Fitters need to see and measure a positioner's gear mesh without taking off the table. The pinion therefore gets its own small hood, which pulls out sideways. Your piece is its flat top.

Take the table's axis as origin, Y towards the pinion, heights from the deck.
- The pinion's axis is at Y = 480. Its tips are at radius 66 and its top at height 87.
- The hood's wall is a U of 3 mm strip: a half circle of 88 outside radius about the pinion, with straight legs running towards the table. Its top edge, at 91, is welded to your piece.
- The fixed guard beside it leaves an opening 178 wide.
- A spacer of radius 400 turns at the inner end, and a disc of radius 420 turns overhead at 101.
- The table's rim turns outside the hood. Its inside radius is 686, and it hangs down to 53.

It is painted; 30 a year.

The hood leaves along Y, so nothing on this plate may be wider than its straight part or stand up into the turning disc. I cut it from flat 3 mm S235 sheet. Its top is at 94, with 7 free below the disc, and its underside clears the pinion by 4.

The outer end is a half circle of radius 88, flush with the wall for an edge weld. From there the sides run parallel, 176 apart, which leaves 1 to the fixed guard on each side.

The plate reaches further in than the pinion needs, because the mesh and the ring's teeth must be covered too. It ends in a hollow arc of radius 404 about the table's axis, 4 clear of the spacer. The arc opens towards the table, so it doesn't hinder the hood on its way out.

With the table on, the hood slides out by 118 before its outer end, at 568, meets the rim. That is enough: the teeth mesh between Y = 414 and 426, and the plate's inner edge then lies beyond 512.

It is laser-cut and needs no bend.

CAD program (CadQuery, mm):

```python
"""Hood cover. The origin is on the table's axis; z = 0 is the underside, 91 above the deck."""

import math
import cadquery as cq

MODULE = 6
RING_TEETH = 140
PINION_TEETH = 20
PINION_AT = MODULE * (RING_TEETH + PINION_TEETH) / 2
GUARD_R = 436
GUARD_T = 3
HOOD_R = 85
GUARD_HOLE = 404
HOOD_GAP = 1
GUARD_OPEN = math.degrees(math.asin(HOOD_R / (GUARD_R + GUARD_T)))
HOOD_LEG = PINION_AT - (GUARD_R + GUARD_T) * math.cos(math.radians(GUARD_OPEN)) - HOOD_GAP

cover = (
    cq.Workplane("XY")
    .center(0, PINION_AT - HOOD_LEG)
    .slot2D(2 * (HOOD_LEG + HOOD_R + GUARD_T), 2 * (HOOD_R + GUARD_T), 90)
    .extrude(GUARD_T)
    .cut(cq.Workplane("XY").circle(GUARD_HOLE).extrude(GUARD_T))
)

result = cover
```
